- Drive wheel of a child's floor robot, under a soft tyre. Two per robot, 400,000 a year.
- Origin: on the axle, in the plane of the tyre's inner face; z outward; mm.
- Tyre: 17 wide, 58 across. Inside it has a groove from z 2 to 15, 52.2 across before stretching, between lips bored to 50.
- Axle: 3 across, steel, knurled from z 1 to 9, ending at z 10. Nothing else holds the wheel, and the axle's end must set its position.
- The robot's side wall is at z −3; a 7 mm bearing boss ends at z −3.3.
- Torque: up to 110 N mm.
- Side load: falls from a table on to the wheel's face must not bend the axle.
- Radial load: 135 N when a child leans on the robot.

Falls shape this wheel most. A ring 16 mm across runs inward to z −2.3, so it stops 0.7 mm short of the robot's wall. A blow on the face tips the wheel on to the wall before the axle bends far.

The wheel is moulded ABS. Its rim is 53 mm across and fills the groove from z 2 to 15, which stretches the tyre by 0.8 mm for grip. The rim is 1.5 mm thick and the web 1.5 to 2.3 mm, and six 1.2 mm ribs tie them to a 7 mm hub.

The hub's bore is 2.96 mm, and the knurl bites into it over 8 mm. A drafted mouth, 3.4 mm wide, guides the axle in. The bore ends at z 10 against a 1.5 mm floor, so pressing until the axle bottoms sets the wheel's place.

The gate is on the rim's edge, where the tyre hides it. Six shallow fields on the outer face suggest spokes.

The part in FreeCAD (millimetres):

```python
"""Wheel."""

import math
import FreeCAD as App
import Part
from FreeCAD import Vector

THIN = 1.5
RIB = 1.2
FLOAT = 0.2
DRAFT, RIB_DRAFT = 1, 0.5
WIDTH = 92
TYRE_X = 49
TYRE_W = 17
TYRE_BORE = 50
RIM_D = 53
TYRE_WALL = 2
BUMPER_D = 16
BUMPER_GAP = 0.7
GRIP = 0.08  # half of it is the bore's interference on the axle, before the knurl adds 0.15
AXLE_D = 3
AXLE_L = 30
AXLE_LEVEL = -3
CASE_X = 32
BEARING_D = 7


def post(d, z0, z1, draft=RIB_DRAFT):
    """A round post of diameter d at height z0, narrowing by the draft to z1."""
    high = abs(z1 - z0)
    end = d / 2 - high * math.tan(math.radians(draft))
    up = Vector(0, 0, 1 if z1 > z0 else -1)
    return Part.makeCone(d / 2, end, high, Vector(0, 0, z0), up)


def polar(r, angle, z=0):
    """The point at radius r and angle in degrees, at height z."""
    a = math.radians(angle)
    return Vector(r * math.cos(a), r * math.sin(a), z)


def field(inset, z):
    """Outline of the field between two spokes, about the X axis, drawn in by inset."""
    outer, inner = TYRE_BORE / 2 - 2.5, BUMPER_D / 2 + 1
    spoke, fillet = 3, 1
    r = fillet - inset

    # centres of the corner fillets
    reach = spoke / 2 + fillet
    a_out = 30 - math.degrees(math.asin(reach / (outer - fillet)))
    a_in = 30 - math.degrees(math.asin(reach / (inner + fillet)))
    c_out = polar(outer - fillet, a_out, z)
    c_in = polar(inner + fillet, a_in, z)

    # upper half, from the outer arc to the inner one
    p = [
        c_out + polar(r, a_out),
        c_out + polar(r, (a_out + 120) / 2),
        c_out + polar(r, 120),
        c_in + polar(r, 120),
        c_in + polar(r, (a_in + 300) / 2),
        c_in + polar(r, a_in + 180),
    ]
    q = [Vector(v.x, -v.y, v.z) for v in p]
    curves = [
        Part.Arc(q[0], Vector(outer - inset, 0, z), p[0]),
        Part.Arc(p[0], p[1], p[2]),
        Part.LineSegment(p[2], p[3]),
        Part.Arc(p[3], p[4], p[5]),
        Part.Arc(p[5], Vector(inner + inset, 0, z), q[5]),
        Part.Arc(q[5], q[4], q[3]),
        Part.LineSegment(q[3], q[2]),
        Part.Arc(q[2], q[1], q[0]),
    ]
    return Part.Wire([c.toShape() for c in curves])


face, hub_end = TYRE_W - TYRE_WALL, WIDTH / 2 + BUMPER_GAP - TYRE_X
axle_end = CASE_X + AXLE_LEVEL + AXLE_L - TYRE_X  # the axle bottoms in the bore

wheel = post(RIM_D, TYRE_WALL, face, DRAFT)
wheel = wheel.makeChamfer(0.5, [e for e in wheel.Edges if e.CenterOfMass.z > face - 0.1])
wheel = wheel.cut(post(RIM_D - 2 * THIN, TYRE_WALL, face - THIN, DRAFT))

# Hub, ribs and spoke relief
rib_top, rib_end = face - THIN, face - 6
rib_tip = RIB / 2 - (rib_top - rib_end) * math.tan(math.radians(RIB_DRAFT))
rib_x = (RIM_D - THIN) / 2
rib = Part.Face(
    Part.makePolygon(
        [
            Vector(-rib_x, -RIB / 2, rib_top),
            Vector(-rib_x, -rib_tip, rib_end),
            Vector(-rib_x, rib_tip, rib_end),
            Vector(-rib_x, RIB / 2, rib_top),
            Vector(-rib_x, -RIB / 2, rib_top),
        ]
    )
).extrude(Vector(2 * rib_x, 0, 0))
for angle in (0, 60, 120):
    wheel = wheel.fuse(rib.rotated(Vector(0, 0, 0), Vector(0, 0, 1), angle))

# a fall on the wheel lands this ring on the shell's wall
bumper = post(BUMPER_D, face - THIN, hub_end, DRAFT).cut(
    post(BUMPER_D - 2 * THIN, hub_end, face - THIN, DRAFT)
)
wheel = wheel.fuse(bumper).fuse(post(BEARING_D, face - THIN, hub_end)).removeSplitter()
wheel = wheel.cut(post(AXLE_D + 2 * FLOAT, hub_end, 0, 3))
wheel = wheel.cut(Part.makeCylinder((AXLE_D - GRIP / 2) / 2, axle_end))
wheel = wheel.fuse(post(TYRE_BORE - 0.6, face, face + 0.8, 10)).removeSplitter()

relief = Part.makeLoft(
    [field(0.8 * math.tan(math.radians(10)), face), field(0, face + 0.8)], True, True
)
for angle in range(30, 360, 60):
    wheel = wheel.cut(relief.rotated(Vector(0, 0, 0), Vector(0, 0, 1), angle))
wheel = wheel.cut(post(AXLE_D + 1, face + 0.8, axle_end + THIN, DRAFT))

result = wheel.removeSplitter()
Part.show(result)
```
